Design the beam of a gantry's cross axis, 575 mm long, which lies on its side over two supports 510 mm apart and carries 14 kg indoors; 150 are needed a year. Measured from its underside and middle plane, a size 15 rail sits at 25 mm, with M4 screws at 60 mm pitch into a 10 x 5 mm threaded bar at 18 mm; a 25 mm belt returns at 11.9 to 15.5 mm; a 35.4 mm wide carriage keel runs above the rail, under a carriage 60 mm wide whose skirts end at 64.5 mm; and each end takes four M5 studs with 6 mm dowel necks at ±22.5/54.5 and ±19.5/13 mm. Size 6 T-nuts, 17 mm long, hold it at ±20 mm underneath, 30 mm limit switches sit 21.5 mm up one flank, a 1.2 mm dovetail trim strip lies 54.5 mm up each flank, and nuts and switches must go in with the end blocks fitted.

Nearly everything here runs the full length, so I extrude it in 6063-T6 and let the die make the T-slots, dovetails, belt chamber and stud ports. The ends then need only drilling out from 4.2 to 5.8 mm for the dowel necks, reaming and tapping.

The section is 60 mm wide, like the carriage. Its 36.6 mm slot leaves the keel 0.6 mm a side. Two side walls with hollow cores stiffen it sideways: counting them alone, 14 kg at the middle of 510 mm bends the beam by less than 0.02 mm.

The belt returns in a closed chamber 27 mm wide. Above it the threaded bar lies on two lips until its screws draw it up. A milled seat, 15.1 mm wide and 0.8 mm deep, sets the rail straight.

The end blocks close the slots, so I mill the lips away in places. Four windows 22 mm long admit the T-nuts, and one of 36 mm admits the switches.

CAD program (FreeCAD, mm):

```python
"""Y body."""

import math
import FreeCAD as App
import Part
from FreeCAD import Vector

Y_STROKE = 325
Y_LENGTH = Y_STROKE + 426
MEDIUM_CARRIAGE = 200
WIDTH, EAVES_Z, LIP_Z = 60, 63.5, 65.8
HALF = WIDTH / 2
FOOT_RADIUS, EAVES_RADIUS = 3, 1
SLOT_HALF = 18.3
FLOOR_Z, RAIL_Z, RAIL_SEAT = 25.8, 25, 15.1
LIP_GROOVE, LIP_GROOVE_Z = 2.5, 61.75
STRIP_W = 2.5
STRIP_T = 1.2
STRIP_Z = 54.5
STRIP_ROOT = 3.3
RETURN_W, RETURN_Z, RETURN_TOP = 27, 10, 16.7  # chamber of the belt's return run
BAR_W, BAR_T, BAR_Z, BAR_PLAY, BAR_MOUTH = 10, 5, 18, 0.3, 8  # the threaded bar lies on two lips until its screws lift it
VOIDS = [(24.2, 40, 6.4, 19), (13, 21.4, 10, 3.8), (0, 5, 23, 5)]  # x, z, width, height
SIDE_GROOVE_Z = 21.5
FOOT_GROOVE_X = 20
GROOVE_6 = [(3.1, 0), (3.1, 2.5), (6, 2.5), (6, 6), (3.1, 9)]  # half width and depth of a size 6 T-slot
NUT_WINDOW, NUT_WINDOW_FROM_END, SWITCH_WINDOW, WINDOW_CORNER = 22, 120, 36, 3  # here a groove's lips are milled away, so that T-nuts and switches drop in with the blocks on
UPPER_STUD, LOWER_STUD = (22.5, STRIP_Z), (19.5, 13)  # x, z
SIDES = (-1, 1)
STUD_PORTS = [(side * x, z) for x, z in (UPPER_STUD, LOWER_STUD) for side in SIDES]
RAIL_PITCH = 60
RAIL_SHORT = 10
RAIL_SCREW_SEAT = (7.5, 5.3)
SEAM, NOSE = 42, 46
Y_BODY = Y_LENGTH - 2 * (SEAM + NOSE)
STUD_THREAD = 5
STUD_THREAD_L = 10
STUD_SPIGOT = 6
STUD_SPIGOT_L = 4
FLAG_TONGUE_AT = 108
PITCH = {3: 0.5, 4: 0.7, 5: 0.8, 6: 1, 8: 1.25, 12: 1, 23: 1}
CLEARANCE = {3: 3.4, 4: 4.5, 5: 5.5, 6: 6.6, 8: 9}
DRILL_POINT = 0.3
DOWN = Vector(0, 0, -1)
BACK = Vector(0, 1, 0)

length = Y_BODY


def both_halves(half):
    return half + [(-x, y) for x, y in reversed(half) if x]


def prism(points):
    """Extrudes (x, z) points over the whole length."""
    corners = [Vector(x, -length / 2, z) for x, z in points]
    return Part.Face(Part.makePolygon(corners + corners[:1])).extrude(BACK * length)


def block(x0, x1, y0, y1, z0, z1):
    return Part.makeBox(x1 - x0, y1 - y0, z1 - z0, Vector(x0, y0, z0))


def rounded_block(box, axis, radius):
    """Rounds the edges of a box that run along axis."""
    edges = [e for e in box.Edges
             if abs((e.Vertexes[1].Point - e.Vertexes[0].Point).dot(axis)) > 0.01]
    return box.makeFillet(radius, edges)


def t_slot(shape, mouth, into):
    """A T-slot that runs from its mouth (x, z) in the direction into."""
    return prism([(mouth[0] + d * into[0] - w * into[1], mouth[1] + d * into[1] + w * into[0])
                  for w, d in both_halves(shape)])


def long_edges(shape, *points):
    return [e for e in shape.Edges
            if any(math.dist((e.CenterOfMass.x, e.CenterOfMass.z), p) < 0.01 for p in points)]


def rail_screws(body_l):
    count = int((body_l - RAIL_SHORT - 2 * RAIL_SCREW_SEAT[0]) // RAIL_PITCH) + 1
    return [(k - (count - 1) / 2) * RAIL_PITCH for k in range(count)]


def extrusion():
    body = prism(both_halves([(HALF, 0), (HALF, EAVES_Z), (SLOT_HALF, LIP_Z), (SLOT_HALF, FLOOR_Z)]))
    body = body.makeFillet(FOOT_RADIUS, long_edges(body, (HALF, 0), (-HALF, 0)))
    body = body.makeFillet(EAVES_RADIUS, long_edges(body, (HALF, EAVES_Z), (-HALF, EAVES_Z)))
    body = body.makeFillet(2, long_edges(body, (SLOT_HALF, FLOOR_Z), (-SLOT_HALF, FLOOR_Z)))
    channels = [prism(both_halves([(RETURN_W / 2, RETURN_Z), (RETURN_W / 2, RETURN_TOP), (BAR_MOUTH / 2, RETURN_TOP), (BAR_MOUTH / 2, BAR_Z - BAR_PLAY),
                                   (BAR_W / 2 + BAR_PLAY, BAR_Z - BAR_PLAY), (BAR_W / 2 + BAR_PLAY, BAR_Z + BAR_T)]))]
    for side in SIDES:
        channels.append(t_slot(GROOVE_6, (side * HALF, SIDE_GROOVE_Z), (-side, 0)))
        channels.append(t_slot(GROOVE_6, (side * FOOT_GROOVE_X, 0), (0, 1)))
        channels.append(block(side * SLOT_HALF - LIP_GROOVE, side * SLOT_HALF + LIP_GROOVE, -length / 2, length / 2,
                              LIP_GROOVE_Z - LIP_GROOVE / 2, LIP_GROOVE_Z + LIP_GROOVE / 2))
        channels.append(t_slot([(STRIP_W / 2, 0), (STRIP_ROOT / 2, STRIP_T)], (side * HALF, STRIP_Z), (-side, 0)))
    for x, z, w, h in VOIDS:
        for cx in {x, -x}:
            void = block(cx - w / 2, cx + w / 2, -length / 2, length / 2, z - h / 2, z + h / 2)
            channels.append(rounded_block(void, BACK, 1.5))
    for x, z in STUD_PORTS:
        channels.append(Part.makeCylinder((STUD_THREAD - PITCH[STUD_THREAD]) / 2, length, Vector(x, -length / 2, z), BACK))
    return body.cut(channels)


SWITCH_MIDDLE = FLAG_TONGUE_AT - MEDIUM_CARRIAGE / 2
WINDOW_CUT = GROOVE_6[1][1] + 0.5
STUD_DEPTH = STUD_SPIGOT_L + STUD_THREAD_L + 2


def nut_windows():
    windows = []
    for end in SIDES:
        for side in SIDES:
            x, y = side * FOOT_GROOVE_X, end * (length / 2 - NUT_WINDOW_FROM_END)
            window = block(x - GROOVE_6[2][0], x + GROOVE_6[2][0], y - NUT_WINDOW / 2, y + NUT_WINDOW / 2, 0, WINDOW_CUT)
            windows.append(rounded_block(window, DOWN, WINDOW_CORNER))
    return windows


def switch_window():
    window = block(HALF - WINDOW_CUT, HALF, SWITCH_MIDDLE - SWITCH_WINDOW / 2, SWITCH_MIDDLE + SWITCH_WINDOW / 2,
                   SIDE_GROOVE_Z - GROOVE_6[2][0], SIDE_GROOVE_Z + GROOVE_6[2][0])
    return rounded_block(window, Vector(1, 0, 0), WINDOW_CORNER)


body = extrusion()
body = body.cut(block(-RAIL_SEAT / 2, RAIL_SEAT / 2, -length / 2, length / 2, RAIL_Z, FLOOR_Z))
body = body.cut(nut_windows())
body = body.cut(switch_window())

# rail screws
body = body.cut([Part.makeCylinder(CLEARANCE[4] / 2, RAIL_Z - BAR_Z - BAR_T, Vector(0, y, RAIL_Z), DOWN)
                 for y in rail_screws(length)])

# stud seats, reamed behind a drill, and stud threads
seat_depth = STUD_SPIGOT_L + 0.5
drill = STUD_SPIGOT - 0.2
for end in SIDES:
    way = Vector(0, -end, 0)
    for x, z in STUD_PORTS:
        mouth = Vector(x, end * length / 2, z)
        for tool in (
            Part.makeCylinder(STUD_SPIGOT / 2, seat_depth, mouth, way),
            Part.makeCylinder(drill / 2, 1, mouth + way * seat_depth, way),
            Part.makeCone(drill / 2, 0, DRILL_POINT * drill, mouth + way * (seat_depth + 1), way),
            Part.makeCylinder(STUD_THREAD / 2, STUD_DEPTH, mouth, way),
        ):
            body = body.cut(tool)

result = body.removeSplitter()
Part.show(result)
```
